A servo motor's rotor has to be balanced in two planes, one at each end of its core, by adding small weights after the magnets are on. The part that takes those weights lies on the core's end face, which is 63 mm across, round a 32.1 mm shaft; at the front a shaft collar begins 2 mm from that face. Permanent magnets end flush with the core and reach 70 mm across, and the fixed parts outside begin at 71.9 mm. The rotor turns at 3,000 rpm. Two go into each motor: 20,000 a year.

The ring covers the magnets' ends, so it must not be magnetic: steel there would lead flux from pole to pole past the air gap. Aluminium 5052 strip, pierced and blanked, avoids that and adds little inertia.

Its thickness is the 2 mm between core and collar. The bore of 32.2 slips over the shaft, and bonding holds the ring to the core. At 68 mm outside it stays 1 mm a side within the magnets' crowns and so clear of the fixed parts.

Ten 4 mm holes at R27 take the weights. A steel plug that fills one weighs 0.2 g and corrects about 5 g mm. With a hole every 36 degrees, two neighbours can share a correction that falls between them.

The model, in CadQuery:

```python
"""Balance ring."""

import cadquery as cq

POLES = 10
RING_D, RING_BORE, RING_T, RING_HOLE, RING_HOLE_R = 68, 32.2, 2, 4, 27  # balance rings, bonded on with the magnets; the holes take the weights


disc = (
    cq.Workplane("XY")
    .circle(RING_D / 2)
    .circle(RING_BORE / 2)
    .extrude(RING_T)
    .cut(
        cq.Workplane("XY")
        .polarArray(RING_HOLE_R, 0, 360, POLES)
        .circle(RING_HOLE / 2)
        .extrude(RING_T)
    )
)

result = disc
```
